Each drive wheel of an indoor robot is pressed down by a coil spring round an upright 8 mm rod, and this piece is the spring's upper seat, its guide and the carrier of the upper stop. The spring is 24 mm outside and 19 mm inside; an M8 nut on the rod holds the seat down from above and is turned to set the preload. Measured down from the seat, the wheel's arm rises to 62.7 mm at the end of its travel and must meet a rubber ring there, 18 mm across and 8 thick, pushed onto the rod. Spring and stop together press up with as much as 247 N, a wall stands 21 mm from the rod's axis, and 400 are needed a year.

One turned piece does all three jobs. A flange 27 mm across and 4 mm thick covers the 24 mm spring and stays well clear of the wall. Below it an 18 mm sleeve runs inside the spring with 0.5 mm of room all round, which keeps the coils from bowing.

The sleeve's length follows from the stop: 62.7 mm to the arm, less 8 mm of rubber, gives 54.7 mm. Its end matches the ring's 18 mm, so the rubber is backed over nearly its whole face.

Acetal slides on the steel rod and against the coils without grease. The 8.5 mm bore passes the rod's thread, so the guide can be moved by its nut. At 247 N the sleeve's 198 mm² sees 1.2 MPa. A 0.5 mm chamfer at the lower end leads it into the spring.

The part in build123d (millimetres):

```python
"""Spring guide. Upper seat of the spring, at z = 0; its sleeve carries the bump buffer."""

import math
from build123d import *

WHEEL_D = 140
AXLE_Z = WHEEL_D / 2
ARM_RISE = 20
ARM_TOP = 38
SPRING_ARM = 162
PIVOT_Z = AXLE_Z - ARM_RISE
TRAVEL = 5.7  # 10 mm each way at the wheel
SPRING_Z = PIVOT_Z + ARM_TOP
SPRING_FITTED = 80
BUFFER_D, BUFFER_T, GUIDE_FLANGE, GUIDE_BORE, GUIDE_CHAMFER = 18, 8, (27, 4), 8.5, 0.5
SWING = (SPRING_ARM + BUFFER_D / 2) * math.tan(math.radians(TRAVEL))
BUMP_Z = round(PIVOT_Z + ARM_TOP / math.cos(math.radians(TRAVEL)) + SWING, 1)
GUIDE_L = SPRING_Z + SPRING_FITTED - BUMP_Z - BUFFER_T
ON_FLOOR = (Align.CENTER, Align.CENTER, Align.MIN)
HANGING = (Align.CENTER, Align.CENTER, Align.MAX)

with BuildPart() as guide:
    Cylinder(GUIDE_FLANGE[0] / 2, GUIDE_FLANGE[1], align=ON_FLOOR)
    Cylinder(BUFFER_D / 2, GUIDE_L, align=HANGING)
    chamfer(guide.edges().sort_by(Axis.Z)[0], GUIDE_CHAMFER)
    Hole(GUIDE_BORE / 2)

result = guide.part
```
